- Each side jaw of a paver clamp hangs on two forked arms. This is one cheek of a fork; its twin stands 40 mm away.
- Datum: the pivot, a 16 mm pin, with the jaw raised.
- A 50 mm square cross tube is centred 156 mm above the pivot. Its end is welded to the face of the inner cheek.
- The rail is bolted on along a line through the pivot that leans 20 degrees outward. Between the cheeks sit an 8 mm plate, welded in, and a 15 mm strap behind it. Together they lie 65 to 88 mm inward of that line. The plate ends 214 mm along it. A 5 mm web is welded in too, 20 to 25 mm outward of the pivot and 15 to 49 mm above it.
- With the jaw stalled, the rail pushes with 3.4 kN, 280 mm along the line, possibly all on one fork. The drive pulls on the cross tube, so one fork's pivot can take 11 kN across the arm.
- Outdoors, rough handling. 1,600 a year.

At 1,600 a year this should be the simplest piece possible, and the same for inner and outer cheeks. It is a flat 10 mm S355 profile, laser-cut and tumbled; turned over, it serves either hand.

The outline starts as a 25 mm radius round the pivot and widens to cover the cross tube's end. It then leans over to the bolting plate. It stands at least 3 mm proud of plate and strap on both sides, which protects them and gives the welds a ledge.

The worst section is just below the cross tube, 131 mm from the pivot. There 11 kN makes 1.44 kNm. The tube holds only the inner cheek, and the plate and web between the cheeks twist too easily to bring the outer one's share across, so the inner cheek must be good for all of it. It is about 65 mm wide. In 5 mm plate that would make 1,440,000 / (5 × 65² / 6) = 409 MPa, above the 355 MPa at which S355 yields. So both cheeks are 10 mm, which gives 205 MPa. The extra 5 mm lies outside the fork, which keeps its 40 mm gap. The cross tube's designer is therefore asked for a tube 5 mm shorter at each end, and the pivot pin's designer for a pin 10 mm longer. Above the tube, the rail's push on the inner cheek gives about 80 MPa. The pivot hole is 16.3 mm.

The model, in CadQuery:

```python
"""Jaw arm."""

import math
import cadquery as cq

THICK = 8
HEAVY = 10  # 5 would yield just below the cross tube
PIN_HOLE = 16.3
LEAN = 20
JAW_SWING = 160
JAW_ARM_R = 25
JAW_CROSS_W = 50
JAW_CROSS_UP = 156
RAIL_D = 30
RAIL_FACE_N = -28
RAIL_BACK_N = RAIL_FACE_N - RAIL_D
CARRIER_BACK_N = RAIL_BACK_N - RAIL_D
DEPTH_TS = (179, 200)
STRAP_T = 15
CAP_N = CARRIER_BACK_N + STRAP_T + THICK


def lever(*bosses):
    """The outline that runs anticlockwise round bosses (x, y, radius); radius 0 is a corner."""
    turns = [math.atan2(b[1] - a[1], b[0] - a[0]) - math.acos((a[2] - b[2]) / math.dist(a[:2], b[:2])) for a, b in zip(bosses, bosses[1:] + bosses[:1])]
    on = lambda boss, turn: (boss[0] + boss[2] * math.cos(turn), boss[1] + boss[2] * math.sin(turn))
    shape = cq.Workplane("YZ").moveTo(*on(bosses[0], turns[-1]))
    for k, boss in enumerate(bosses):
        if boss[2]:
            shape = shape.threePointArc(on(boss, turns[k - 1] + (turns[k] - turns[k - 1]) % math.tau / 2), on(boss, turns[k]))
        if k < len(bosses) - 1:
            shape = shape.lineTo(*on(bosses[k + 1], turns[k]))
    return shape.close()


def leaning(s, d, angle=LEAN):
    """The point s along a line that leans outward by angle, and d square to it."""
    a = math.radians(angle)
    return (s * math.sin(a) + d * math.cos(a), s * math.cos(a) - d * math.sin(a))


RAIL_TILT = 180 - JAW_SWING

shoulder, tip = JAW_CROSS_UP + JAW_CROSS_W / 2, DEPTH_TS[1] + 16
arm = (
    lever((0, 0, JAW_ARM_R), (JAW_ARM_R + 3, shoulder + 3, 0), (*leaning(tip, CAP_N + 3, RAIL_TILT), 0),
          (*leaning(tip, CARRIER_BACK_N - 3, RAIL_TILT), 0), (-40, JAW_CROSS_UP, 0))
    .moveTo(0, 0)
    .circle(PIN_HOLE / 2)
    .extrude(HEAVY / 2, both=True)
)

result = arm
```
